Design the stationary jaw of long-nose locking pliers. It holds sheet, rod and nuts, and backs up a wire-cutting edge.

Datum: rear end of the tool's screw axis, y forward, x toward the palm, mm. The jaws meet along a line from the tip at (-8.5, 228.5), leaning 6° so that it nears the palm side toward the rear.

- Handle: two cheeks 6.3 mm apart, ending near y = 158. Their inside back runs from x = 13 at y = 121 to 17.5 at y = 148. Rivets, 5.1 mm as set, go at (8, 151) and (4.5, 126.5).
- Moving jaw: pivots at (-3, 139.5) between the same cheeks and needs 6 mm of radius there. Its cutting edge lies on the meeting line, 67 to 76 mm behind the tip. The tips must touch before the cutter does.

Loads: 1.6 kN at the tip, 4.9 kN at 60 mm behind it. At 40 mm back, stay within 17 mm of the meeting line and 10 mm of thickness. Damp air; 100,000 yearly.

The loads bend a slim nose, so I choose C45 steel, drop forged, hardened and nickel plated. The forging parts in its middle plane with 6° of draft. Teeth are broached straight across, and the holes are drilled.

The nose grows from 5 mm thick at the tip to about 10 mm at the root, and is 8.2 mm at 40 mm back. Fine teeth at 1.8 mm pitch lean 3° off the meeting line, so the tip touches first. Behind them, 2.7 mm teeth in a hollow hold rod and nuts.

The anvil is flat and stands 0.2 mm off the line at its rear. It leans 0.9° because the gap must grow with distance from the pivot if the whole edge is to land at once.

The tang is ground to 6.3 mm, to fit the cheeks. Its neck passes round the moving jaw's pivot in a sweep of 20 mm radius, since a tight corner there would concentrate the bending.

The part in CadQuery (millimetres):

```python
"""Fixed jaw."""

import cadquery as cq
from math import radians, sin, tan

TANG_RIVETS = [(8, 151), (4.5, 126.5)]
THROUGH = 20  # more than any piece is thick
PLAY, DOME = 0.1, (7.5, 2)
PIVOT = (5, 4.2, DOME, (6.5, 1.5))  # the rivet of the tool's toggle link: shank, tail and heads; the tang's holes are the same size, but its rivets are upset until they fill them
RIVET_HOLE = PIVOT[0] + PLAY
TIPS, NOSE_ANGLE, NOSE_L = (-8.5, 228.5), 6, 68.5
NOSE = cq.Location((*TIPS, 0), (0, 0, NOSE_ANGLE))
TANG_T = 6.3
NOSE_TAPER, PAD_TAPER, TIP_T = 1, 2.3, 5  # the nose and its ground pad thin toward the tip
DRAFT, EDGE_R = 6, 1.5
FORGED_NOSE = [(-2, -NOSE_L + 3, 10), (2, -56, 20), (-1.5, 0, 2), (5, 0, 5)]  # on NOSE, with stock for the teeth
FIXED_JAW = [(17.5, 168, 60), (20, 159, 2), (16, 159, 0.5), (15.5, 146, 40), (10.5, 120, 5),
             (-2, 120.5, 5), (-3, 131, 3), (4, 134, 6), (3.5, 143, 20), (-1.5, 154, 10)]  # the tang, with a wide sweep at its neck
PAD_FOOT = [(-1.3, -0.3, 1.5), (5, -0.8, 4), (15, -NOSE_L, 7), (0, -NOSE_L, 1)]  # on NOSE, at the parting
PAD_TOP = [(-0.7, -0.8, 1), (4.3, -1.3, 3.5), (9.5, -63.5, 5), (1, -65.5, 0.5)]
TIP_GAP, TIP_LAND, GAPE = 0.05, 2.5, 3  # TIP_GAP is left between the tips when the pliers are locked empty; the fine teeth stand GAPE degrees off the middle line
FINE_PITCH, FINE_TEETH = 1.8, 21
COARSE_PITCH, HOLLOW = 2.7, [3.6, 4, 4.3, 4.5, 4.6, 4.5, 4.3, 4, 3.6]  # each root from the middle line
CUTTER = (66.5, 76)
CUTTER_GAP = 0.2  # at the anvil's rear: the tips meet first, and only a hard squeeze flexes the noses enough to close it
ANVIL_ANGLE, RELIEF = 0.9, 0.4  # the anvil leans, so that the whole edge lands at once; behind it the jaws stand clear
RUN_OUT = (4, 10)  # across and along: behind the relief the cut slants away, clear of the tang


def rounded(plane, corners):
    """A closed outline on a plane, from corners (x, y, radius)."""
    points = [cq.Vector(x, y) for x, y, _ in corners]
    sketch = cq.Workplane(plane)
    for k, (corner, (_, _, radius)) in enumerate(zip(points, corners)):
        back = (points[k - 1] - corner).normalized()
        ahead = (points[(k + 1) % len(points)] - corner).normalized()
        half = back.getAngle(ahead) / 2
        start = corner + back * (radius / tan(half))
        end = corner + ahead * (radius / tan(half))
        middle = corner + (back + ahead).normalized() * (radius / sin(half) - radius)
        sketch = sketch.lineTo(start.x, start.y) if k else sketch.moveTo(start.x, start.y)
        sketch = sketch.threePointArc(middle, end)
    return sketch.close()


def placed(frame, corners):
    """Corners that are given on a frame."""
    return [(*(frame * cq.Location((x, y, 0))).toTuple()[0][:2], radius) for x, y, radius in corners]


def bite():
    """The room in front of the jaw: the land at the tip, teeth of 90 degrees, and the anvil."""
    fine = [TIP_LAND + FINE_PITCH * (k + 0.5) for k in range(FINE_TEETH)]
    roots = [(s * tan(radians(GAPE)) + FINE_PITCH / 2, -s) for s in fine]
    roots += [(x, -fine[-1] - FINE_PITCH / 2 - COARSE_PITCH * (k + 0.5)) for k, x in enumerate(HOLLOW)]
    face, rear, end = TIP_GAP / 2, -CUTTER[1], -CUTTER[1] - 7
    line = [(-THROUGH, 2), (face, 2), (face, roots[0][1] + roots[0][0] - face)]
    for (x, y), (x2, y2) in zip(roots, roots[1:]):
        line += [(x, y), ((x + x2 - y + y2) / 2, (y + y2 - x + x2) / 2)]
    lean = (y2 - x2 - rear) * tan(radians(ANVIL_ANGLE))
    line += [(x2, y2), (CUTTER_GAP + lean, y2 - x2), (CUTTER_GAP, rear), (RELIEF, rear), (RELIEF, end)]
    line += [(x, end - RUN_OUT[1]) for x in (-RUN_OUT[0], -THROUGH)]
    return cq.Workplane(cq.Plane(NOSE)).polyline(line).close().extrude(THROUGH, both=True)


def forging(outline, thickness):
    """A jaw without teeth and holes."""
    anticlockwise = (placed(NOSE, FORGED_NOSE) + outline)[::-1]
    nose_top = cq.Plane(NOSE * cq.Location((0, -NOSE_L, thickness / 2), (-NOSE_TAPER, 0, 0)))
    half = (
        rounded("XY", anticlockwise)
        .extrude(thickness / 2, taper=DRAFT)
        .cut(cq.Workplane(nose_top).box(200, 200, THROUGH, centered=(True, True, False)))
    )

    # the rim of tang and nose, without the crease between them
    edges = [edge for face in half.faces().vals() if face.normalAt().z > 0.9 for edge in face.Edges()]
    rim = [edge for edge in edges if sum(edge.isSame(other) for other in edges) == 1]
    half = half.newObject(rim).fillet(EDGE_R)

    pad_plane = cq.Plane(NOSE * cq.Location((0, 0, TIP_T / 2), (-PAD_TAPER, 0, 0)))
    foot, top = rounded(cq.Plane(NOSE), PAD_FOOT), rounded(pad_plane, PAD_TOP)
    pad = cq.Workplane(obj=cq.Solid.makeLoft([foot.val(), top.val()]))
    return half.union(pad).mirror("XY", union=True)


rivets = cq.Workplane("XY").pushPoints(TANG_RIVETS).circle(RIVET_HOLE / 2).extrude(THROUGH, both=True)

result = forging(FIXED_JAW, TANG_T).cut(bite()).cut(rivets)
```
